We need a cover that gives a robot's left arm a round shoulder and hides the pivot screw. It turns with the arm. Datum: the pivot axis, with x outward from the robot's middle.

The body's flank lies at x 81 and flares outward near its top, to x 82.3 at 19.5 mm above the axis and x 83.9 at 21.3 mm. From there a fixed ledge overhangs, rising outward to 24.3 mm at x 92.2. On the axis the arm has a round socket, 7.4 mm across at x 85, widening outward by 0.75° a side to its mouth at x 91; the screw's head fills it up to x 79.4.

The upper arm is a channel 17 mm wide that runs forward and down at 39°. Its rim lies at x 90.7 behind the axis (12 mm back) and x 98.5 at 22 mm along. A fixed elbow ball, radius 14.2, sits 33.3 mm along at x 98.

Knocks of up to 30 N; 10,000 a year.

A sphere centred on the pivot axis keeps the same gap to the ledge at every arm angle. Its radius is 19.3 mm, and it is cut off at x 82.6, clear of the flat flank by 1.6 mm. Where the flank flares, the gap falls to about 0.4 mm; under the ledge it is over 2 mm from x 84 outward.

From it a strap 12 mm wide runs down the upper arm and ends 0.2 mm short of the elbow ball. It closes the open channel in the same piece. The cover clears the arm's sides by 0.2 mm.

It is an ABS moulding with 2 mm walls, and the strap is hollowed to match; its end wall at the elbow thins to 1.4 mm. A peg from x 85 outward enters the socket with the same taper and about 0.12 mm of play. It centres the ball, stays well clear of the screw's head, and gives the cement a long joint. To keep the face outside from sinking, the strap's hollow runs right up to the peg, and the peg is cored. A hollow that started 7 mm from the axis would leave ABS up to 5 mm thick beside the peg. The hollow's round end at the elbow has 0.6° of draft; at its other end the peg's own taper serves. The core is 5.2 mm across at its mouth, which leaves the peg a wall of 1.0 mm at its tip and 1.4 mm at its root; a core of 4.2 mm would leave 1.9 mm at the root. The core's end follows the face, 2 mm under it: a flat end at x 98 would leave 2.5 mm of ABS on the axis and 3.2 mm at its edge toward the elbow.

CAD program (CadQuery, mm):

```python
"""Left shoulder ball."""

import math
import cadquery as cq

X = cq.Vector(1, 0, 0)
FAR = 200
WALL = 2.0
GAP = 0.2
DRAFT, PIN_DRAFT, RIB_DRAFT = 1.0, 0.75, 0.6  # upright faces lean by these
BALL_R, BALL_X, BALL_BASE = 19.3, 81, 82.6
ELBOW = cq.Vector(98, -25.8, -21)
ELBOW_R = 14.2
LINK_W, STRAP_W = 17, 12
LINK_RIM = [(-12, 90.7), (22, 98.5), (28, 106)]
STEM_BORE = 7.2


def tan(degrees):
    return math.tan(math.radians(degrees))


def peg(start, way, length, d, draft=RIB_DRAFT):
    """A round post or cored hole, d across at its start, that widens along way by its draft."""
    return cq.Solid.makeCone(d / 2, d / 2 + length * tan(draft), length, cq.Vector(start), way)


def ball(centre, r):
    return cq.Solid.makeSphere(r, centre, X, -90, 90, 360)


LINK_WAY = cq.Vector(0, ELBOW.y, ELBOW.z).normalized()
LINK_LENGTH = math.hypot(ELBOW.y, ELBOW.z)
LINK_ACROSS = LINK_WAY.cross(X)


def over_link(lift=0.0):
    """All that lies outside the upper arm's rim."""
    rim = [(s, x + lift) for s, x in LINK_RIM]
    return (
        cq.Workplane(cq.Plane(origin=(0, 0, 0), xDir=LINK_WAY, normal=LINK_ACROSS))
        .polyline(rim + [(LINK_RIM[-1][0], 130), (LINK_RIM[0][0], 130)])
        .close()
        .extrude(LINK_W, both=True)
    )


def link(inset=0.0):
    """The upper arm, from shoulder to elbow, before its rim is cut."""
    width = LINK_W + 0.5 - 2 * inset
    return (
        cq.Workplane(cq.Plane(origin=X * 110, xDir=LINK_WAY, normal=X * -1))
        .center(LINK_LENGTH / 2, 0)
        .slot2D(LINK_LENGTH + width, width)
        .extrude(40, taper=DRAFT)
    )


def strap(inset=0.0):
    """The band that runs from the shoulder ball down the upper arm."""
    sections = []
    half = STRAP_W / 2 - inset
    for s, top in ((-6, 98), (1, 100.8), (8, 102.3), (16, 103), (24, 103)):
        corners = [(-half - 0.3, 84), (half + 0.3, 84), (half, top - inset), (-half, top - inset)]
        outline = cq.Wire.makePolygon([LINK_WAY * s + LINK_ACROSS * a + X * x for a, x in corners], close=True)
        upper = sorted(outline.Vertices(), key=lambda v: v.X)[2:]
        sections.append(outline.fillet2D(3.5 - inset, upper))
    return cq.Solid.makeLoft(sections)


def link_room():
    """What the cover leaves free for the upper arm, open toward the body."""
    return link(-GAP).cut(over_link(0.1))


def under_face(post, depth):
    """What of a post on the pivot axis lies at least so deep under the outside of ball and strap."""
    return cq.Workplane(obj=ball(centre, BALL_R - depth)).union(strap(depth)).intersect(post)


centre = cq.Vector(BALL_X, 0, 0)

# the strap is hollow right up to the peg, which is added after
hollow = cq.Workplane(
    obj=peg((90, 0, 0), X, 20, 2 * (LINK_LENGTH - ELBOW_R - 1.5), -RIB_DRAFT)
).intersect(strap(WALL))

result = (
    cq.Workplane(obj=ball(centre, BALL_R))
    .union(strap())
    .cut(ball(centre, BALL_R - WALL))
    .cut(ball(ELBOW, ELBOW_R + GAP))
    .cut(link_room())
    .cut(cq.Workplane().box(BALL_BASE, 2 * FAR, 2 * FAR, centered=(False, True, True)))
    .cut(hollow)
    # the peg is rooted in the face's wall
    .union(under_face(peg((85, 0, 0), X, 17, STEM_BORE + 0.08, PIN_DRAFT), WALL / 2))
    # its core follows the face
    .cut(under_face(peg((85, 0, 0), X, 17, STEM_BORE - 2, -PIN_DRAFT), WALL))
)
```
